Needed: 2,000 a year of the piece that holds the video camera above the control board of an indoor racing quadcopter. Millimetres from the craft's middle at floor level: x rearward, y right, z up.

- Stands on post tops at (0, ±18.4, 15) and (-18.4, 0, 16). The screws are 1.4 across; heads 3.2 at the sides, 3.6 in front. The side feet also hold down the control board: round each side post is its rubber grommet, 4.4 across, which stands 0.4 above the post until the foot squeezes it.
- Lens: front centre at (-10.6, 0, 30.8), looking forward and 33° up. Its head is 9.0 across and 3.3 long.
- Behind the head, a round holder with an antenna film, 11.2 across, runs to 8.2 from the lens front. A lead crosses its upper right.
- The 10 × 10 sensor board lies 9.4 to 10.2 behind the lens front.
- The camera goes in from behind by hand and comes out for repair.
- Camera and antenna weigh 1.3 g; a crash loads them with 1.2 N.
- Overall height at most 40.

Hand fitting and crash loads both favour a soft, tough material, so this is TPU, injection moulded. The 8.6 mm collar bore stretches 0.4 mm over the lens head and grips it without a screw.

Behind the collar, an open saddle passes under the holder with 0.2 mm to spare, leaving the upper side free for the antenna lead. A shelf runs on below the sensor board, 0.6 mm clear of it.

Two long legs reach the side posts and a short one the front post. With the camera about 12 mm above the feet and 18.4 mm between front and side posts, 1.2 N puts about 0.8 N on the front foot. The side legs taper from 4.6 to 1.8 mm in height.

The mould opens along the lens axis, 57° off the screws. Each screw hole is therefore round, 1.6 mm, only at its waist and lengthens toward both faces, so it needs no slide or drilling. The collar's top comes to 35 mm.

The part in FreeCAD (millimetres):

```python
"""Camera mount. Collar, saddle, two long legs to the side posts and a short one to the front post; the origin is the craft's middle at floor level."""

import math
import FreeCAD as App
import Part
from FreeCAD import Vector

POST_SQUARE = 26  # standard 26 x 26 board pattern, turned 45 degrees
POST_R = POST_SQUARE / math.sqrt(2)
POST_TOP = 15
FRONT_POST_TOP = 16
POST_SCREW_FLANGE = 3.6
SIDE_SCREW_HEAD = 3.2
LENS_AT = (-10.6, 0, 30.8)
CAMERA_TILT = 33
LENS_HEAD_DEEP = 3.3
SENSOR_DEEP = 9.4
COLLAR_D = 11.4
COLLAR_SPAN = (0.4, LENS_HEAD_DEEP)
COLLAR_BORE = 8.6  # stretched over the lens
SADDLE_HALF = 6.4
SADDLE_SPAN = (5.2, 7.7)
SADDLE_DROP = (2.1, 6.9)  # its shoulders and its underside, below the lens axis
SHELF = (11, 1.3, 10.6)  # under the sensor board: width, thickness, depth of its end
FOOT_D = 5.6
FRONT_FOOT_D = 5.2
FOOT_THICK = 1
FOOT_HOLE = 1.6
FOOT_HEAD_PLAY = 0.4
FEET = [*(((0, y, POST_TOP), FOOT_D, SIDE_SCREW_HEAD) for y in (POST_R, -POST_R)), ((-POST_R, 0, FRONT_POST_TOP), FRONT_FOOT_D, POST_SCREW_FLANGE)]
FRONT_LEG_THICK = 1.8
FRONT_LEG = [(-12.5, 25.8), (-12.9, 22.4), (-15.7, 18.9), (-17.2, 16.9), (-17.2, 16.1), (-14.1, 16.1), (-8.9, 21.8), (-8.9, 24.4)]  # x and z round its side
SIDE_LEG = [((-6.4, 5.8, 23.1), 2.8, 4.6), ((-3.8, 11.2, 19.6), 2.6, 3), ((-1.7, 14.7, 17.1), 2.6, 2.3), ((-0.7, 16.9, 15.9), 3.4, 1.8)]  # middle, depth and height of each section
TILT = App.Rotation(Vector(0, 1, 0), CAMERA_TILT)
CAMERA = App.Placement(Vector(*LENS_AT), TILT * App.Rotation(Vector(1, 1, 1), 120))  # x to the side, y up, z backward along the lens axis


def rounded_rectangle(width, height, radius, y=0, z=0):
    """Wire parallel to XY, its middle at (0, y, z)."""
    a, b = width / 2, height / 2
    c, d = a - radius, b - radius
    up = Vector(0, 0, 1)
    return Part.Wire([
        Part.makeLine(Vector(a, y - d, z), Vector(a, y + d, z)),
        Part.makeCircle(radius, Vector(c, y + d, z), up, 0, 90),
        Part.makeLine(Vector(c, y + b, z), Vector(-c, y + b, z)),
        Part.makeCircle(radius, Vector(-c, y + d, z), up, 90, 180),
        Part.makeLine(Vector(-a, y + d, z), Vector(-a, y - d, z)),
        Part.makeCircle(radius, Vector(-c, y - d, z), up, 180, 270),
        Part.makeLine(Vector(-c, y - b, z), Vector(c, y - b, z)),
        Part.makeCircle(radius, Vector(c, y - d, z), up, 270, 360),
    ])


def foot_hole():
    """Round at its waist, which locates the screw; under the head it opens forward, and on the post backward, the way the mould opens."""
    run = FOOT_THICK / 2 / math.tan(math.radians(CAMERA_TILT))
    r = FOOT_HOLE / 2
    slots = []
    for way in (-1, 0, 1):
        z = (1 + way) * FOOT_THICK / 2
        half = (0.05 + abs(way) * run) / 2
        left, right = -way * run / 2 - half, -way * run / 2 + half
        slots.append(Part.Wire([
            Part.makeLine(Vector(left, -r, z), Vector(right, -r, z)),
            Part.Arc(Vector(right, -r, z), Vector(right + r, 0, z), Vector(right, r, z)).toShape(),
            Part.makeLine(Vector(right, r, z), Vector(left, r, z)),
            Part.Arc(Vector(left, r, z), Vector(left - r, 0, z), Vector(left, -r, z)).toShape(),
        ]))
    return Part.makeLoft(slots, True, True)


front, back = COLLAR_SPAN
shoulder, underside = SADDLE_DROP
hole = foot_hole()

sections = []
for centre, deep, high in SIDE_LEG:
    place = App.Placement(Vector(*centre), TILT * App.Rotation(Vector(1, 0, 0), 90))
    sections.append(rounded_rectangle(deep, high, 0.85).transformed(place.toMatrix()))
leg = Part.makeLoft(sections, True, False, False, 8)
leg = leg.cut(Part.makeBox(20, 20, POST_TOP + 0.1, Vector(-12, 3, 0)))

side = [Vector(x, -FRONT_LEG_THICK / 2, z) for x, z in FRONT_LEG]
front_leg = Part.Face(Part.makePolygon(side + side[:1])).extrude(Vector(0, FRONT_LEG_THICK, 0))
bend = Vector(FRONT_LEG[1][0], 0, FRONT_LEG[1][1])
front_leg = front_leg.makeFillet(3, [e for e in front_leg.Edges if e.CenterOfMass.distanceToPoint(bend) < 0.01])
front_leg = front_leg.makeFillet(0.4, [e for e in front_leg.Edges if abs(e.CenterOfMass.y) > FRONT_LEG_THICK / 4])

# collar, saddle and shelf, in the camera's frame
collar = Part.makeCylinder(COLLAR_D / 2, back - front, Vector(0, 0, front))
collar = collar.makeFillet(0.7, [e for e in collar.Edges if e.CenterOfMass.z < front + 0.01])
sections = []
for deep, half, drop, corner in ((front + 0.8, 3.6, 4.2, 1), (back - 0.2, SADDLE_HALF - 0.9, underside - 1.2, 1.6), (SADDLE_SPAN[0], SADDLE_HALF, underside, 0.8)):
    sections.append(rounded_rectangle(2 * half, drop - shoulder, corner, -(shoulder + drop) / 2, deep))
flare = Part.makeLoft(sections, True, True)
saddle = Part.Face(sections[-1]).extrude(Vector(0, 0, SADDLE_SPAN[1] - SADDLE_SPAN[0]))
shelf = Part.Face(rounded_rectangle(SHELF[0], SHELF[1], 0.5, SHELF[1] / 2 - underside, SADDLE_SPAN[0]))
shelf = shelf.extrude(Vector(0, 0, SHELF[2] - SADDLE_SPAN[0]))
mount = collar.fuse(flare).fuse(saddle).fuse(shelf).removeSplitter()
mount = mount.transformed(CAMERA.toMatrix())

mount = mount.multiFuse([leg, leg.mirror(Vector(0, 0, 0), Vector(0, 1, 0)), front_leg]).removeSplitter()
for at, across, head in FEET:
    at = Vector(*at)
    foot = Part.makeCylinder(across / 2, FOOT_THICK)
    foot = foot.makeFillet(0.4, [e for e in foot.Edges if e.CenterOfMass.z > FOOT_THICK - 0.01])
    mount = mount.fuse(foot.translated(at)).removeSplitter()
    mount = mount.cut(hole.translated(at))
    mount = mount.cut(Part.makeCylinder((head + FOOT_HEAD_PLAY) / 2, 3, at + Vector(0, 0, FOOT_THICK)))

bore = Part.makeCylinder(COLLAR_BORE / 2, back)
sensor = Part.makeCylinder(COLLAR_D / 2 + 0.1, SENSOR_DEEP, Vector(0, 0, back))
for room in (bore, sensor):
    mount = mount.cut(room.transformed(CAMERA.toMatrix()))

result = mount.removeSplitter()
Part.show(result)
```
